Used 300 times a year, this pulley turns a tube inside a robot's forearm at the speed of a motor 160 mm to one side, which has a 44-tooth pulley with a flange on its rear and is slid into the closed belt from behind; the belt is 12 mm wide with 8 mm pitch, and the motor's brake can load it with 22 N m. Forward from the pulley's rear face, the belt runs from 1 to 13 mm, a 50 × 72 × 12 mm bearing sits from 22 to 34 mm in a turning sleeve, and the 35 mm tube begins at 92 mm, with a 6 × 4 × 22 mm key. The sleeve is bored 66 mm as far as 38 mm and 51 mm from there to 128 mm; a 36 mm coupling turns inside the pulley, and four M5 screws on an 83 mm circle, in front of the teeth, are tightened once the pulley is in.

Equal speed asks for 44 teeth. The rim is 14 mm wide, with a single 118 mm flange on the front; the motor's flange guards the other side, so both pulleys slide into a closed belt.

The tube starts far forward, so a slim hub reaches it. It carries the bearing on a ground 50 mm seat, between a 56 mm shoulder and a circlip, then from 40 mm on narrows to 47 mm to clear the sleeve by 2 mm, and ends at 124 mm.

The bore is 38 mm round the coupling and 35.04 mm over the last 32 mm, where the tube is keyed. At 22 N m the key bears with 1,257 N on about 24 mm², or 52 MPa.

Four 11 mm holes through the web let a driver reach the M5 screws.

C45 is turned, toothed and broached. The grooves end blind against the solid flange, where a hob can't run out, so a 5 mm end mill cuts them along the axis from the rear. The bearing seat and the tube's bore are ground, and the pulley is blackened.

The part in CadQuery (millimetres):

```python
"""A5 pulley."""

import math
import cadquery as cq

LEAD_IN = 0.5
PLAY = 0.04  # off the diameter of a spigot or shaft that slides in
GRIP = 0.012  # m5 on a journal, N7 round an outer ring that turns
BELT_PITCH, BELT_CORD, BELT_GROOVE, BELT_GROOVE_R, BELT_TIP_R, BELT_FLANK = 8, 0.69, 3.4, 2.6, 0.8, 3.5  # ISO 13050 H8M
PULLEY_TEETH, PULLEY_WIDE = 44, 14
PULLEY_FLANGE = (118, 1.5)
PULLEY_A5, PULLEY_A4 = -194, -172
PULLEY_A5_HUB = (47, -70)
SHAFT5_D, SHAFT5_REAR = 35, -102
COUPLING_D = 36
BEARINGS = {"6910": (50, 72, 12)}
KEYS = {35: (6, 4, 2.5, 1.8)}
CIRCLIPS = {50: (47, 2.15, 57)}  # DIN 471, 472: groove, its width, free edge
A5_RETAINER_CIRCLE, A5_RETAINER_SCREWS = 83, 4


def polar(radius, angle):
    return radius * math.cos(math.radians(angle)), radius * math.sin(math.radians(angle))


def contour(sketch, circles):
    """Adds a wire like a belt laid anticlockwise round circles (x, y, radius); a negative radius is a hollow."""
    normals = []
    for (ax, ay, ra), (bx, by, rb) in zip(circles, [*circles[1:], circles[0]]):
        lean = math.acos((ra - rb) / math.hypot(bx - ax, by - ay))
        normals.append(math.degrees(math.atan2(by - ay, bx - ax) - lean))

    def on(circle, angle):
        x, y, r = circle
        dx, dy = polar(r, angle)
        return x + dx, y + dy

    sketch = sketch.moveTo(*on(circles[-1], normals[-1]))
    for k, circle in enumerate(circles):
        before, after = normals[k - 1], normals[k]
        middle = before + math.remainder(after - before, 360) / 2
        sketch = sketch.lineTo(*on(circle, before)).threePointArc(on(circle, middle), on(circle, after))
    return sketch.close()


PULLEY_D = PULLEY_TEETH * BELT_PITCH / math.pi - 2 * BELT_CORD


def pulley_circles():
    """Grooves and teeth, with a groove on +x."""
    pitch = 360 / PULLEY_TEETH
    floor, tip = PULLEY_D / 2 - BELT_GROOVE + BELT_GROOVE_R, PULLEY_D / 2 - BELT_TIP_R
    side = math.degrees(BELT_FLANK / tip)
    return [
        (*polar(r, k * pitch + a), size)
        for k in range(PULLEY_TEETH)
        for r, a, size in ((tip, -side, BELT_TIP_R), (floor, 0, -BELT_GROOVE_R), (tip, side, BELT_TIP_R))
    ]


RIM_D = math.ceil(PULLEY_D)
FLANGE_D, FLANGE_END = PULLEY_FLANGE[0], PULLEY_WIDE + PULLEY_FLANGE[1]
HUB_D = PULLEY_A5_HUB[0]
WHEEL5_SEAT = PULLEY_A4 - PULLEY_A5
WHEEL5_LONG = PULLEY_A5_HUB[1] - PULLEY_A5
WHEEL5_CLIP = WHEEL5_SEAT + BEARINGS["6910"][2]
GROOVE_D, GROOVE_END = CIRCLIPS[50][0], WHEEL5_CLIP + CIRCLIPS[50][1]
COUPLING_BORE, COUPLING_END = COUPLING_D + 2, SHAFT5_REAR - PULLEY_A5
SHAFT_BORE = SHAFT5_D + PLAY

# (diameter, z), up the outside and down the bore
profile = [
    (RIM_D - 2 * LEAD_IN, 0),
    (RIM_D, LEAD_IN),
    (RIM_D, PULLEY_WIDE),
    (FLANGE_D - 2 * LEAD_IN, PULLEY_WIDE),
    (FLANGE_D, PULLEY_WIDE + LEAD_IN),
    (FLANGE_D, FLANGE_END - LEAD_IN),
    (FLANGE_D - 2 * LEAD_IN, FLANGE_END),
    (56, FLANGE_END),
    (56, WHEEL5_SEAT - LEAD_IN),
    (56 - 2 * LEAD_IN, WHEEL5_SEAT),
    (50 + GRIP, WHEEL5_SEAT),
    (50 + GRIP, WHEEL5_CLIP),
    (GROOVE_D, WHEEL5_CLIP),
    (GROOVE_D, GROOVE_END),
    (49.8, GROOVE_END),
    (49.8, WHEEL5_CLIP + 6),
    (HUB_D, WHEEL5_CLIP + 6),
    (HUB_D, WHEEL5_LONG - LEAD_IN),
    (HUB_D - 2 * LEAD_IN, WHEEL5_LONG),
    (SHAFT_BORE + 2 * LEAD_IN, WHEEL5_LONG),
    (SHAFT_BORE, WHEEL5_LONG - LEAD_IN),
    (SHAFT_BORE, COUPLING_END),
    (COUPLING_BORE, COUPLING_END),
    (COUPLING_BORE, LEAD_IN),
    (COUPLING_BORE + 2 * LEAD_IN, 0),
]
pulley = (
    cq.Workplane("XZ")
    .polyline([(d / 2, z) for d, z in profile])
    .close()
    .revolve(360, (0, 0, 0), (0, 1, 0))
)

# belt grooves
tooth_gaps = contour(cq.Workplane("XY").circle(PULLEY_D / 2 + 2), pulley_circles()).extrude(PULLEY_WIDE)
pulley = pulley.cut(tooth_gaps)

# the hub's keyway on +x
key_wide, _, _, key_depth = KEYS[SHAFT5_D]
keyway = cq.Workplane("XY").box(SHAFT5_D / 2 + key_depth, key_wide, WHEEL5_LONG, centered=(False, True, False))
pulley = pulley.cut(keyway)

# screw ways
screw_ways = (
    cq.Workplane("XY")
    .polarArray(A5_RETAINER_CIRCLE / 2, 0, 360, A5_RETAINER_SCREWS)
    .circle(11 / 2)
    .extrude(FLANGE_END + 1)
)
result = pulley.cut(screw_ways)
```
